Two plastic cam heels slide over this piece each time a suction lifter is set, and together they press with 500 N. It must keep them from wearing the ABS body underneath, whose flat seat will be made to suit.

From the stem's axis, the heels cover 4.3 to 10.3 mm on either side, and they reach up to 8.6 mm fore and aft. The stem that passes through is 8 mm square, with corners rounded to 10.8 mm across, and slides 4.7 mm up and down. The contact is greased, but the tool lives on damp building sites and should manage 5,000 settings. 100,000 pieces a year.

The heels' outermost corner is √(10.3² + 8.6²), or 13.4 mm, from the axis. A disc 29 mm across covers it with 1 mm to spare. It also spreads the 500 N over some 590 mm² of ABS, under 1 MPa on average.

The hole is square, 8.4 mm wide with 0.75 mm corner radii. A round one would have to clear the stem's 10.8 mm corners, and would then leave the inner 1 mm of each heel without support. The square edge stops at 4.2 mm, just inside the heels.

I pierce and blank it from 1.5 mm S355 strip. Tumbling takes off the burrs, which would otherwise scrape the plastic, and zinc plating keeps rust from roughening the track.

CAD program (OpenSCAD, mm):

```openscad
// Washer.

$fn = 96;

washer_d = 29;
washer_t = 1.5;
stem = 8;
stem_play = 0.4;

eps = 0.01;

module stem_hole() {
    r = washer_t / 2;
    translate([0, 0, -eps])
        linear_extrude(washer_t + 2 * eps)
            offset(r = r)
                square(stem + stem_play - 2 * r, center = true);
}

module washer() {
    difference() {
        cylinder(d = washer_d, h = washer_t);
        stem_hole();
    }
}

washer();
```
